Hoses hang from a turning nozzle, so its shaft must have a hard stop that allows 180 degrees either way from the middle and acts before 190. Heights count from a shoulder on the shaft: above it is a 15 mm journal, 4.6 mm long, closed by a disc that turns with the shaft. From the disc a 3 mm screw reaches down to 0.6 mm, at a radius of 18.5 mm. The fixed housing cap ends at -1 mm, and on it four screw heads, 7 mm across, stand up to 3 mm at the corners of a 38 mm square round the shaft. With the shaft in its middle position, the disc's screw points midway between two of these heads. The motor can push with 1.2 N m; 300 a year.

A lug that met a fixed stop directly would allow less than one turn. So I put a loose ring with a finger between them: the shaft's screw first runs round to the finger, then takes it along until it meets a screw head.

The finger is 10 mm wide. The 3 mm screw meets it 159.4 degrees from the opposite side, and between two heads it can swing 26.6 degrees either way. Together that is 186 degrees. The finger's tip at 29 mm radius reaches the heads, while the turning screw passes inside them.

At 1.2 N m a head takes 47 N, and the finger bends with about 6 MPa. The ring is 4 mm thick, which leaves 0.6 mm of play under the disc, and its bore of 15.3 mm turns freely. All its features lie in one plane, so it is laser-cut from stainless sheet, which needs no coating that could rub off, and tumbled.

CAD program (FreeCAD, mm):

```python
"""R stop ring. Loose on the shaft; its underside, z = 0, rests on the shaft's shoulder. The disc's screw takes its finger along until that meets a screw head of the housing cap: the shaft stops 186 degrees to either side."""

import math

import FreeCAD as App
import Part
from FreeCAD import Vector

STOP_RING_D = 24
STOP_RING_T = 4
STOP_RING_PLAY = 0.3
STOP_FINGER = (29, 10)
SHAFT_END_D = 15

length, width = STOP_FINGER
root = math.sqrt((STOP_RING_D / 2) ** 2 - (width / 2) ** 2)  # where the finger leaves the ring

finger = Part.makePolygon([
    Vector(-root, width / 2, 0),
    Vector(-length, width / 2, 0),
    Vector(-length, -width / 2, 0),
    Vector(-root, -width / 2, 0),
])
rim = Part.Arc(
    Vector(-root, -width / 2, 0),
    Vector(STOP_RING_D / 2, 0, 0),
    Vector(-root, width / 2, 0),
).toShape()
plan = Part.Face(Part.Wire(finger.Edges + [rim]))
ring = plan.extrude(Vector(0, 0, STOP_RING_T))

# the upright edges at the finger's tip
tip = [
    e for e in ring.Edges
    if abs(e.CenterOfMass.x + length) < 0.01 and abs(e.CenterOfMass.z - STOP_RING_T / 2) < 0.01
]
ring = ring.makeFillet(1, tip)
ring = ring.cut(Part.makeCylinder((SHAFT_END_D + STOP_RING_PLAY) / 2, STOP_RING_T + 2, Vector(0, 0, -1)))

result = ring
Part.show(result)
```
